Three spacers carry the plate that holds a forklift's steering motor above the frame. The frame's top face and the plate's underside are 125 mm apart, and both have round seats for each spacer, 20 mm in diameter and 5 mm deep, in line. In the middle of each seat the plate has a 13.5 mm through hole and the frame an M12 thread. The motor's pinion meshes with a gear on the frame, so the spacers must keep the plate parallel and in place to about 0.2 mm. At peak steering torque one spacer sees up to 4.7 kN sideways. The space is greasy and sometimes damp. With 200 trucks a year, 600 are needed.

The gear centres depend on these pieces, so location matters more than strength. Each pillar is turned from C45 bar with a spigot at both ends, 19.96 mm in the 20 mm seats. The spigots are 4 mm long in seats 5 mm deep, so the shoulders carry the plate and not the spigot ends.

The shoulders are 125 mm apart on a 34 mm body. A 13.5 mm bore lets one M12 screw clamp plate, pillar and frame; it is drilled from both ends, as it is nearly ten diameters deep. Held at both ends, the body bends with 4.7 kN × 62.5 mm = 294 N·m, which is 78 MPa. Zinc keeps off rust. Both ends are alike, so it cannot be fitted upside down.

The part in CadQuery (millimetres):

```python
"""Pillar."""

import cadquery as cq

CLEAR = {3: 3.4, 4: 4.5, 4.2: 4.8, 5: 5.5, 6: 6.6, 8: 9, 10: 11, 12: 13.5, 14: 15.5, 16: 17.5, 20: 22}

BRIDGE_Z = 400
BRIDGE_T = 25
BRIDGE_TOP = BRIDGE_Z + BRIDGE_T
STEER_PLATE_Z = 550
PILLAR_SEAT = (20, 5)
PILLAR_HIGH = STEER_PLATE_Z - BRIDGE_TOP
PILLAR_EDGE = 0.5  # lead-in on every outer corner

spigots = (
    cq.Workplane("XY", origin=(0, 0, 1 - PILLAR_SEAT[1]))
    .circle((PILLAR_SEAT[0] - 0.04) / 2)
    .extrude(PILLAR_HIGH + 2 * (PILLAR_SEAT[1] - 1))
    .faces("<Z or >Z")
    .edges()
    .chamfer(PILLAR_EDGE)
)

tube = (
    cq.Workplane("XY")
    .circle(34 / 2)
    .extrude(PILLAR_HIGH)
    .faces("<Z or >Z")
    .edges()
    .chamfer(PILLAR_EDGE)
    .union(spigots)
    .faces(">Z")
    .workplane(origin=(0, 0, 0))
    .hole(CLEAR[12])
)

result = tube
```
